A gearmotor drives a robot's shoulder through a toothed belt, and this part carries the motor and lets the belt be tightened. All positions are from the motor's axis. The motor is 42 mm in diameter, with a 25 mm pilot 2 mm high and four M4 threads on a 32 mm circle, at 45°. It hangs through a 48 mm opening in a support, in a recess 5 mm deep and 59 mm wide along the belt. The support has M4 threads 29 mm to each side and 15 mm up and down. The motor must move 2 mm each way along the belt, which transmits up to 84 N and, with its pretension, pulls the motor with about 130 N. The belt pulley's flange, 32.6 mm across, turns 5.5 mm above the recess floor. The place is dry. We build 60 a year.

The pulley leaves 5.5 mm, so the mount is a flat 5 mm plate, flush with its support. It is cut by laser from 6061-T6; then the pilot hole is reamed and the screw holes are countersunk in a jig.

The motor's screws lie on a 16 mm radius, partly under the pulley's flange. Raised heads would strike it, so they are countersunk.

Four slots, 4.5 mm wide and with 4 mm between their end centres, give the 2 mm of travel each way. The plate measures 52 mm along the belt, so it has 3.5 mm of room at each end of the recess and the slots set the limit. Across the belt it is 73 mm wide, which leaves 5.25 mm of metal outside the slots. The belt's pull puts 130 / 4 = 33 N on each of the four clamping screws. The motor's torque, 84 N on the pulley's pitch radius of 14.3 mm or 1.2 N m, adds 1200 / (4 × 32.6) = 9 N, as the screws stand 32.6 mm from the axis. Each has to hold up to 42 N by friction.

The part in build123d (millimetres):

```python
"""Shoulder motor mount. The motor's axis is x = y = 0, y runs up along the belt, and the recess floor is at z = 59."""

import math
from build123d import *

UP = (0, 0, 1)
DOWN = (0, 0, -1)
HANG = (Align.CENTER, Align.CENTER, Align.MAX)
CLEAR = {2.5: 2.9, 3: 3.4, 4: 4.5, 5: 5.5, 6: 6.6}  # clearance holes, ISO 273


def circle_of(diameter, count, start=0.0):
    """Places on a bolt circle."""
    return [(diameter / 2 * math.cos(math.radians(start + 360 * k / count)), diameter / 2 * math.sin(math.radians(start + 360 * k / count))) for k in range(count)]


def grid(us, vs):
    return [(u, v) for u in us for v in vs]


def both(half, middle=0.0):
    return (middle - half, middle + half)


def at_z(z, spots):
    return [(x, y, z) for x, y in spots]


CENTRE = [(0, 0)]
DRIVE_PLATE = (50, 64)
GEARMOTOR_FACE = 59
MOUNT_HALF, MOUNT_HOLES, MOUNT_TRAVEL = (35, 26), grid(both(29), both(15)), 2  # the gearmotor's mount slides this far each way, to tension the belt
GEARMOTOR_HOLES = circle_of(32, 4, 45)


def panel(plane, us, vs, radius=0.0):
    """A rectangle from us[0] to us[1] and vs[0] to vs[1]."""
    with BuildSketch(plane) as shape:
        with Locations((sum(us) / 2, sum(vs) / 2)):
            if radius:
                RectangleRounded(abs(us[1] - us[0]), abs(vs[1] - vs[0]), radius)
            else:
                Rectangle(abs(us[1] - us[0]), abs(vs[1] - vs[0]))
    return shape.sketch


def across_z(z):
    return Plane.XY.offset(z)


def facing(points, way):
    return [Location(Plane(point, z_dir=way)) for point in points]


def drill(points, way, d, depth):
    """Holes into a face that looks this way."""
    with Locations(*facing(points, way)):
        Cylinder(d / 2, depth, align=HANG, mode=Mode.SUBTRACT)


def countersink(points, way, d, mouth):
    with Locations(*facing(points, way)):
        Cone(d / 2, mouth / 2, (mouth - d) / 2, align=HANG, mode=Mode.SUBTRACT)


def sunk_hole(points, way, screw, depth):
    """For an ISO 10642 screw."""
    drill(points, way, CLEAR[screw], depth)
    countersink(points, way, CLEAR[screw], 2.24 * screw)


def slots(z, spots, travel, screw, depth):
    """Upward from z, for screws that move this far along y about their spots."""
    with BuildSketch(across_z(z)) as shape:
        with Locations(*spots):
            SlotCenterToCenter(travel, CLEAR[screw], rotation=90)
    extrude(shape.sketch, depth, mode=Mode.SUBTRACT)


thickness = DRIVE_PLATE[1] - GEARMOTOR_FACE
with BuildPart() as mount:
    extrude(panel(across_z(GEARMOTOR_FACE), both(MOUNT_HALF[0] + 1.5), both(MOUNT_HALF[1]), 4), thickness)
    drill(at_z(GEARMOTOR_FACE, CENTRE), DOWN, 25, thickness)
    sunk_hole(at_z(DRIVE_PLATE[1], GEARMOTOR_HOLES), UP, 4, thickness)
    slots(GEARMOTOR_FACE, MOUNT_HOLES, 2 * MOUNT_TRAVEL, 4, thickness)

result = mount.part
```
